- Closes the outer side of a camera fork's arm, over leads and, on one side, a flat gearmotor.
- Datum: the tilt axis, on the arm's outer face. The arm reaches 74 ahead, 182 aft, and at least 58 up and down.
- The motor covers 11 ahead to 50 aft, 20 up and down, and stands 12 high. Leads arrive at 127 aft.
- Six M4 screws: 32 ahead, 88 aft and 168 aft, each 49 above and below.
- The arm's face is flat and has no groove.
- Watertight to 15 m, and it gets knocked.
- Two per robot, 80 a year; left and right should be interchangeable.

I mill the cover from 6061-T6 plate, 18 thick. A room of 220 × 76, 14 deep, clears the motor by 2 and reaches past the lead hole. The plan is the same above and below the axis, so one piece fits either arm.

Since the arm is plain, the seal's groove is here: 2.7 wide and 1.55 deep for a 2 mm cord, its middle 4 outside the room. That leaves 3.4 between groove and screw holes, so the screws stay outside the seal. Their heads sink into bores of 8, with 8 mm of metal under them.

The skin over the room is 4. Shallow grooves and a panel take 1 off it, and a round dimple near the front takes 2. At 15 m the pressure is 0.15 MPa, and the dimple at the room's end sees about 6 × 0.057 × 0.15 × 76² / 2² = 74 MPa, under a third of yield. A 12 mm chamfer round the outside sheds knocks.

CAD program (FreeCAD, mm):

```python
"""Fork cover."""

import FreeCAD as App
import Part
from FreeCAD import Vector

SIDES = (-1, 1)
CLEAR = {3: 3.4, 4: 4.5, 5: 5.5, 6: 6.6, 8: 9, 10: 11, 12: 13.5, 16: 17.5}
FORK_FRONT = -74
FORK_BACK = 182
FORK_H = 58
FORK_COVER = 18
FORK_BEVEL = 12
FORK_SCREWS = (-32, 88, 168)
FORK_SCREW_Z = 49
FORK_RIBS = (-56, -51, -46)
COVER_PANEL = (70, 64, 14)
PANEL_AT = 12
COVER_SEAM = -39
COVER_DIMPLE = (-51, 12, 2)
RIB_FROM = 22
COVER_SKIN = 4
COVER_SEAT = 8
COVER_ROOM = (220, 76, 14)


def upright(shape):
    """The vertical edges of a plate."""
    return [e for e in shape.Edges if e.BoundBox.ZLength > 0.5]


def rounded(w, h, r, depth, x, z=0):
    """A plate with rounded corners, its middle at x, its underside at z."""
    plate = Part.makeBox(w, h, depth, Vector(x - w / 2, -h / 2, z))
    return plate.makeFillet(r, upright(plate))


def drilled(x, y, d, depth):
    """A hole down from the cover's top."""
    return Part.makeCylinder(d / 2, depth, Vector(x, y, FORK_COVER - depth))


def rib_groove(x, side, width, depth):
    """A groove with a round inner end, open at the cover's edge."""
    r, z = width / 2, FORK_COVER - depth
    start, end = Vector(x - r, side * RIB_FROM, z), Vector(x + r, side * RIB_FROM, z)
    arc = Part.Arc(start, Vector(x, side * (RIB_FROM - r), z), end).toShape()
    sides = Part.makePolygon([end, Vector(x + r, side * FORK_H, z), Vector(x - r, side * FORK_H, z), start])
    return Part.Face(Part.Wire([arc] + sides.Edges)).extrude(Vector(0, 0, depth))


FORK_HOLES = [(x, s * FORK_SCREW_Z) for x in FORK_SCREWS for s in SIDES]
FORK_MID = (FORK_FRONT + FORK_BACK) / 2
CORD_GROOVE = (4, 2.7, 1.55)  # for a cord of 2: from the room's edge to its middle, width, depth


def cord_groove(room, off, width, depth):
    """A groove round a room (w, h, r)."""
    outer, inner = (
        rounded(room[0] + 2 * q, room[1] + 2 * q, room[2] + q, depth, FORK_MID)
        for q in (off + width / 2, off - width / 2)
    )
    return outer.cut(inner)


cover = Part.makeBox(FORK_BACK - FORK_FRONT, 2 * FORK_H, FORK_COVER, Vector(FORK_FRONT, -FORK_H, 0))
cover = cover.makeFillet(22, [e for e in upright(cover) if e.CenterOfMass.x < FORK_FRONT + 0.01])
cover = cover.makeFillet(14, [e for e in upright(cover) if e.CenterOfMass.x > FORK_BACK - 0.01])
cover = cover.makeChamfer(FORK_BEVEL, [e for e in cover.Edges if e.CenterOfMass.z > FORK_COVER - 0.01])

cover = cover.cut(rounded(*COVER_ROOM, FORK_COVER - COVER_SKIN, FORK_MID))
cover = cover.cut(cord_groove(COVER_ROOM, *CORD_GROOVE))
for x, y in FORK_HOLES:
    cover = cover.cut(drilled(x, y, CLEAR[4], FORK_COVER))
    cover = cover.cut(drilled(x, y, 8, FORK_COVER - COVER_SEAT))

for x in FORK_RIBS:
    for s in SIDES:
        cover = cover.cut(rib_groove(x, s, 3, 1))
cover = cover.cut(Part.makeBox(2, 2 * FORK_H, 1, Vector(COVER_SEAM - 1, -FORK_H, FORK_COVER - 1)))
cover = cover.cut(rounded(*COVER_PANEL, 1, PANEL_AT, FORK_COVER - 1))
cover = cover.cut(drilled(COVER_DIMPLE[0], 0, *COVER_DIMPLE[1:]))

result = cover.removeSplitter()
Part.show(result)
```
